A passing motor turns each joint of a robot arm through this gear, the first of its train. All distances are from the gear's back plane, which runs 0.6 mm off a fixed block. The motor's pinion has 15 teeth, module 1 and 20°, covers 0 to 10 mm, and rolls in from the side to a centre distance of 22.75 mm; this stage reduces 2:1. The next stage reduces 3:1 into a 36-tooth wheel with a profile shift of -0.25, at 24 mm, which covers 6.6 to 12.1 mm. The gear turns on a 3 mm steel pin, whose 4.2 mm head lies from 11.2 to 12.1 mm. It runs at 900 rpm in short spells with up to 0.11 N m, uncovered and dry. In one of the five places a steel washer rubs on its back with 18 N, and the gear sits 4 mm further out, so that the pinion covers -4 to 6 mm there. The need is 25 a year.

Two reductions on one pin make this a compound gear: 30 teeth to take the motor's pinion and 12 to drive the next wheel. Both are sintered in one piece from PA12 powder, so no joint between them carries torque. Nylon also runs dry on the steel pin.

The small gear is the weaker. Its teeth carry 0.11 / 0.006 = 18 N, or about 18 / (5.5 × 1 × 0.3) = 11 MPa at the root. Twelve teeth would be undercut, so they have a profile shift of +0.25. This cancels the wheel's -0.25 and keeps the 24 mm centres.

The large gear is 5.5 mm wide. The small one is 6.6 mm long, which leaves 1.1 mm between the large gear and the neighbouring wheel that overlaps it.

The bore is reamed to 3.1 mm, since sintered holes are rough. A recess 4.7 mm wide and 0.9 mm deep sinks the pin's head flush.

The part in CadQuery (millimetres):

```python
"""Input gear."""

import math
import cadquery as cq

MODULE, BACKLASH = 1, 0.16
INPUT_WHEEL, INPUT_PINION = (30, 0, 20), (12, 0.25, 20)
FACE = 5.5
STEP = 1.1
STACK = 2 * FACE + STEP
PIN_HEAD_H = 0.9
PIN_FLANGE = 0.6
PIN_PLAY = 0.1
GEAR_PIN = (3, 23, 6)
PIN_RUN = GEAR_PIN[0] + PIN_PLAY


def polar(r, degrees):
    return r * math.cos(math.radians(degrees)), r * math.sin(math.radians(degrees))


def teeth(gear, z=0.0):
    """An involute gear's outline at height z, with a tooth on +x. The roots are fully rounded."""
    count, shift, pressure = gear
    angle, r = math.radians(pressure), MODULE * count / 2
    base = r * math.cos(angle)
    tip = r + MODULE * (shift + (0.8 if count < 14 else 1))
    root = r - MODULE * (1.25 - shift)
    start = max(base, root + 0.35 * MODULE)

    def involute(a):
        return math.tan(a) - a

    def half(radius):
        thick = MODULE * (math.pi / 2 + 2 * shift * math.tan(angle)) - BACKLASH / 2
        return math.degrees(thick / (2 * r) + involute(angle) - involute(math.acos(min(1, base / radius))))

    middle = 0.6 * start + 0.4 * tip
    outline = cq.Workplane("XY", origin=(0, 0, z)).moveTo(*polar(start, -half(start)))
    for a in (360 * k / count for k in range(count)):
        ends = (a + half(start), a + 360 / count - half(start))
        outline = (
            outline
            .threePointArc(polar(middle, a - half(middle)), polar(tip, a - half(tip)))
            .threePointArc(polar(tip, a), polar(tip, a + half(tip)))
            .threePointArc(polar(middle, a + half(middle)), polar(start, ends[0]))
            .threePointArc(polar(root, sum(ends) / 2), polar(start, ends[1]))
        )
    return outline.close()


back = INPUT_WHEEL
back_face = FACE
front = INPUT_PINION
lead = 0.2

result = (
    teeth(back).extrude(back_face)
    .union(teeth(front, back_face).extrude(STACK - back_face))
    .faces("<Z").workplane(origin=(0, 0, 0))
    .cskHole(PIN_RUN, PIN_RUN + 2 * lead, 90)
    .faces(">Z").workplane(origin=(0, 0, STACK))
    .hole(GEAR_PIN[0] + 2 * PIN_FLANGE + 0.5, PIN_HEAD_H)
)
```
